When a cook pushes a hob's knob, its stem must work the ignition switch, and must stop before it harms the tap below. This part does both. Datum: a shoulder on the stem, z = 0.
- Stem: 6 mm above the shoulder, 6.9 mm below it. A clip 11 mm wide sits with its underside at z = 1 mm.
- The stem moves down 5 mm, and then has to stop on a fixed neck, 7 mm inside and 10.6 mm outside, whose top is at z = -5 mm.
- Switch button: 2.5 mm wide, 9.3 mm from the stem's axis, top at z = -3.2 mm. It closes after 1 mm and may travel 2.2 mm.
- It works at any angle of the stem.
- A 3 mm screwdriver must pass, 14 mm from the axis.
- Push: up to 100 N. Yearly need: 200,000.

A plain round washer works at any angle and needs no key, so that is what I use: stamped from galvanised sheet and tumbled to take off the burr.

Its thickness is 0.9 mm, which leaves 0.1 mm of play in the 1 mm between shoulder and clip. A 1 mm disc would leave none: ordinary 1 mm galvanised sheet may be some 0.07 mm over, and the groove is only 0.05 mm wider than the clip, so the clip couldn't enter it. Sheet of 0.9 mm that is as much over still leaves 0.03 mm. The stem then goes 0.1 mm further before it stops, which the tap's 1 mm of spare depth allows, and the switch closes at 4.3 mm. The 6.1 mm hole passes the stem but not the shoulder. The outside diameter lies between two neighbours. The button's far edge is 10.55 mm from the axis and the screwdriver's near edge 12.5 mm; a radius of 11.5 mm covers the one and clears the other by 1 mm.

With the 0.9 mm disc the stroke is 5.1 mm. The neck stops the disc's underside at z = -5 mm, so it presses the button 1.8 mm. The switch closes at 4.3 mm and keeps 0.4 mm in hand.

At the end of the push the disc is squeezed between the neck below and the clip above. They overlap almost fully, so 100 N passes straight through and hardly bends the sheet.

The part in CadQuery (millimetres):

```python
"""Switch disc."""

import cadquery as cq

STEM_D = 6
DISC_D = 23
DISC_T = 0.9  # leaves play under the clip, even in sheet 0.07 over
DISC_PLAY = 0.1

bore = STEM_D + DISC_PLAY
outside = DISC_D
height = DISC_T

result = cq.Workplane("XY").circle(outside / 2).circle(bore / 2).extrude(height)
```
